This arm carries the motor and fixed planet pins of a robot's left wheel, and swings 26 degrees on a 4 mm pin; one is needed a year. From the wheel's axis (rearward, up) the pin is at (56, -8.5), the 27.7 mm motor at (47.2, 21) with 1.2 mm of belt adjustment, the outer steel leg's 2.9 mm screws at (43.4, -2.4) and (71, -6), the belt cover's 2.2 mm screws at (-24.5, 14.5), (40, -7.5) and (63.5, 13.5), the encoder switch's 2.2 mm screw at (0, 34), and three 3 mm planet pins, already spaced by a steel plate, on a 15.75 mm radius round a 10.1 mm sun gear, whose 7 mm shank goes in through the arm from the wheel's side. Outward from the cover's joint face, a 38 mm encoder disc turns at 1 to 2 mm, the motor's face is at 3, the hub's skirt (inner radius 29.3) ends at 9.5, the 65 mm tyre spans 12 to 28 and the leg is at 30; the tyre brings 26 N, or 80 N over a bump, on dusty floors.

The arm has to reach from the belt side, round the back of the tyre, to the outer leg. I print it in PETG with its bores upright, so in the main plate the wheel's load runs along the layers.

The main plate is 10.5 mm thick. A bridge 19.5 mm long runs outward round the pivot and both leg screws, and clears the tyre by about 6 mm. The motor sits in a pocket against a 3 mm web, with all its holes slotted 0.6 mm each way along the belt.

The steel plate already spaces the planet pins, so their holes here are 3.4 mm. Epoxy fills the room and no printing error reaches the gears' spacing. A 40 mm pocket behind them clears the encoder disc. Against dust, a round shield of 28.9 mm radius stands inside the hub's skirt with a 0.4 mm gap, which is packed with grease.

CAD program (CadQuery, mm):

```python
"""Left swing arm. Carries motor and planets, and shuts the hub; its bridge reaches behind the tyre to the fork leg.

x runs outward from the robot's middle plane, y rearward and z up from the floor.
The wheel's axis lies at y = 0, z = 32.5, and the cover's joint face at x = 109.
"""

import math
import cadquery as cq

PILOT, PILOT_SMALL = 2.5, 1.9  # for 2.9 and 2.2 thread-forming screws
WHEEL_D = 65
AXLE = (0, WHEEL_D / 2)
PIVOT = (56, 24)
SWING = 26  # degrees; the wheel drops 25


def dropped(aft, up):
    """The place on the fork that lies so far from the pivot once the wheel has dropped."""
    turn = math.radians(SWING)
    return PIVOT[0] + aft * math.cos(turn) + up * math.sin(turn), PIVOT[1] - aft * math.sin(turn) + up * math.cos(turn)


BELT_CENTRES = 51.72
MOTOR_ANGLE = 24
MOTOR = (BELT_CENTRES * math.cos(math.radians(MOTOR_ANGLE)), AXLE[1] + BELT_CENTRES * math.sin(math.radians(MOTOR_ANGLE)))
MOTOR_D = 27.7
MOTOR_SCREW_R = 8
BELT_TAKE_UP = 0.6  # the motor slides so far each way
MODULE = 0.7
SUN_TEETH = 12
PLANET_TEETH = 33
PLANET_R = MODULE * (SUN_TEETH + PLANET_TEETH) / 2
ARM_X = 109
MOTOR_X = 112
POCKET_X = 114.5
CARRIER_X = 119.5
LEG_X = 139
GEAR_X = 120
PLANET_PIN = (3, 14)
PIN_ROOM = 0.4
SHIELD_R = 28.9
SKIRT_L = 1.5
TYRE_LIP = 0.8
HUB_D = 60
DISC_D = 38
ENCODER_SCREW_R = 34
CASE_R = 24
COVER_SCREWS = ((-24.5, 47), (40, 25), (63.5, 46))
BRIDGE_R, LEG_SCREWS = 4.5, (dropped(-14, 0), (71, 26.5))
PIN_D = 4


def rounds(spots, d, start, end):
    """Bosses or holes along x; each spot gives y and z."""
    return cq.Workplane("YZ", origin=(start, 0, 0)).pushPoints(spots).circle(d / 2).extrude(end - start)


def band(start_x, end_x, *circles):
    """The plate that a band encloses round circles (centre, radius), given anticlockwise."""
    touches = []
    for (a, ra), (b, rb) in zip(circles, circles[1:] + circles[:1]):
        out = math.atan2(b[1] - a[1], b[0] - a[0]) - math.acos((ra - rb) / math.dist(a, b))
        touches.append([(c[0] + r * math.cos(out), c[1] + r * math.sin(out)) for c, r in ((a, ra), (b, rb))])
    outline = cq.Workplane("YZ", origin=(start_x, 0, 0)).moveTo(*touches[0][0])
    for (_, end), (following, _) in zip(touches, touches[1:] + touches[:1]):
        outline = outline.lineTo(*end).tangentArcPoint(following, relative=False)
    return outline.close().extrude(end_x - start_x)


def motor_screws():
    turn = math.radians(MOTOR_ANGLE)
    across = (-MOTOR_SCREW_R * math.sin(turn), MOTOR_SCREW_R * math.cos(turn))
    return [(MOTOR[0] + way * across[0], MOTOR[1] + way * across[1]) for way in (1, -1)]


def planet_places(centre=AXLE, first=MOTOR_ANGLE):
    return [(centre[0] + PLANET_R * math.cos(a), centre[1] + PLANET_R * math.sin(a)) for a in (math.radians(first + 120 * k) for k in range(3))]


ENCODER_SCREW = (AXLE[0], AXLE[1] + ENCODER_SCREW_R)

groove_x, groove_r = GEAR_X - SKIRT_L - 0.5, HUB_D / 2 + TYRE_LIP + 0.5
arm = (
    band(ARM_X, CARRIER_X, (AXLE, CASE_R), (PIVOT, 6), (COVER_SCREWS[2], 4.5), (MOTOR, MOTOR_D / 2 + 2.4))
    .union(band(ARM_X, CARRIER_X, (PIVOT, 6), (LEG_SCREWS[1], BRIDGE_R), (COVER_SCREWS[2], 4.5)))
    .union(band(ARM_X, CARRIER_X, (AXLE, 12), (ENCODER_SCREW, 5.5)))
    .union(band(ARM_X, groove_x, (AXLE, 12), (COVER_SCREWS[0], 4)))
)

# shield of the gears, with the groove that the hub's skirt runs in
cone_x = groove_x - 1 - (SHIELD_R - CASE_R + 1)
shield = (
    cq.Workplane("XY", origin=(0, AXLE[0], AXLE[1]))
    .polyline([(cone_x, 0), (CARRIER_X, 0), (CARRIER_X, SHIELD_R), (groove_x - 1, SHIELD_R), (cone_x, CASE_R - 1)])
    .close()
    .revolve(360, (0, 0, 0), (1, 0, 0))
)
arm = arm.cut(rounds([AXLE], 2 * groove_r, groove_x, CARRIER_X)).union(shield)

leg = band(
    CARRIER_X, LEG_X,
    (LEG_SCREWS[0], BRIDGE_R), (PIVOT, BRIDGE_R), (LEG_SCREWS[1], BRIDGE_R), ((PIVOT[0], PIVOT[1] + 7), BRIDGE_R),
)
arm = (
    arm.union(leg)
    .cut(rounds([PIVOT], PIN_D + 0.25, ARM_X, LEG_X))
    .cut(rounds(LEG_SCREWS, PILOT, LEG_X - 9.5, LEG_X))
)

# motor seat, slotted along the belt
for spots, d, x in (([MOTOR], MOTOR_D + 0.6, MOTOR_X), ([MOTOR], 10.15, ARM_X), (motor_screws(), 2.8, ARM_X)):
    arm = arm.cut(
        cq.Workplane("YZ", origin=(x, 0, 0))
        .pushPoints(spots)
        .slot2D(2 * BELT_TAKE_UP + d, d, MOTOR_ANGLE)
        .extrude(CARRIER_X - x)
    )

# carrier of the planets, with room for the encoder behind it
encoder_room = cq.Workplane("XY", origin=(ARM_X, 0, AXLE[1])).box(
    POCKET_X - ARM_X, 6, ENCODER_SCREW_R + 6, centered=(False, True, False)
)
arm = (
    arm.cut(rounds([AXLE], DISC_D + 2, ARM_X, POCKET_X))
    .cut(encoder_room)
    .cut(rounds([AXLE], 11, POCKET_X, CARRIER_X))
    .cut(rounds(planet_places(), PLANET_PIN[0] + PIN_ROOM, POCKET_X, CARRIER_X))
    .cut(rounds([ENCODER_SCREW], PILOT_SMALL, POCKET_X, CARRIER_X))
    .cut(rounds(COVER_SCREWS, PILOT_SMALL, ARM_X, ARM_X + 7.8))
)

result = arm
```
